- Carries the drinks spout in front of a coffee machine, from the cabinet's two side walls.
- Datum: x from the middle, y back from the cabinet's front edge, z from the spout holder's underside.
- Side walls: inner faces about 318.5 mm apart, with fixing points at y 8 and 20, z +10.
- Spout holder: rests at z 0, with fixing points at x ±25, y −46.
- The support passes forward through a gap 92 mm wide in the panel below the door.
- A reed switch, 14 × 28 × 6 mm, lies at x 120, y 16, on z 0.
- The brew chamber comes out underneath for washing; keep everything above z −30. It first slides forward to y 36, level with the support, and drops there; stay in front of that.
- Load: 25 N down at y −90, when the spout is pulled off each day.
- Wet, with coffee and milk splashes. 4,000 a year.

This is a bridge with a tongue, and the pull on the spout both bends and twists it. I cut and fold it from 2 mm stainless 304, which stands the splashes and needs no tool.

The beam lies just under z 0, so the holder and the switch rest directly on it. Its ends turn up 19 mm and take two screws each. The rear edge turns up 14 mm, to stiffen the long span. The sheet reaches only 2 mm below z 0, and the screw heads about 5 mm, so the chamber passes freely underneath. The rear edge ends at y 34, 2 mm clear of the chamber as it drops.

A tongue 72 mm wide runs forward to y −58, past the holder's screws. At its root 25 N × 91 mm gives 2.3 N m; over 72 × 2²/6 = 48 mm³ that is 47 MPa. An open section twists easily, so the spout dips a little as it is pulled. I accept that for a part made from one sheet.

CAD program (CadQuery, mm):

```python
"""Cross beam. Here z counts from the table under the machine; the spout holder's underside, z 0 in the brief, lies at HOLDER_Z."""

import cadquery as cq

HOLDER_Z = 237
HOLDER_SCREWS = [(s * 25, -46) for s in (-1, 1)]
BEAM_X = 159.2
BEAM_SCREWS = [(8, 247), (20, 247)]
CLEAR = {3.9: 4.5, 2.9: 3.4}


def bent(plane, t, r, u, v, leg, back):
    """Section of a sheet that lies from back to u with its underside at v, and turns up to leg."""
    return (
        plane.moveTo(back, v)
        .hLineTo(u - r - t)
        .tangentArcPoint((r + t, r + t))
        .vLineTo(leg)
        .hLine(-t)
        .vLineTo(v + t + r)
        .tangentArcPoint((-r, -r))
        .hLineTo(back)
        .close()
    )


z = HOLDER_Z - 2

beam = (
    bent(cq.Workplane("XZ", origin=(0, 1, 0)), 2, 2, BEAM_X, z, z + 19, 0)
    .extrude(-26)
    .mirror("YZ", union=True)
)
beam_holes = (
    cq.Workplane("YZ")
    .pushPoints(BEAM_SCREWS)
    .circle(CLEAR[3.9] / 2)
    .extrude(BEAM_X + 1, both=True)
)
lip = bent(cq.Workplane("YZ"), 2, 2, 34, z, z + 14, 20).extrude(140, both=True)

holder = (
    cq.Workplane("XY", origin=(0, -24, z))
    .rect(72, 68)
    .extrude(HOLDER_Z - z)
    .edges("|Z")
    .fillet(5)
)
holder_holes = (
    cq.Workplane("XY", origin=(0, 0, z - 1))
    .pushPoints(HOLDER_SCREWS)
    .circle(CLEAR[3.9] / 2)
    .extrude(4)
)

result = beam.cut(beam_holes).union(lip).union(holder).cut(holder_holes)
```
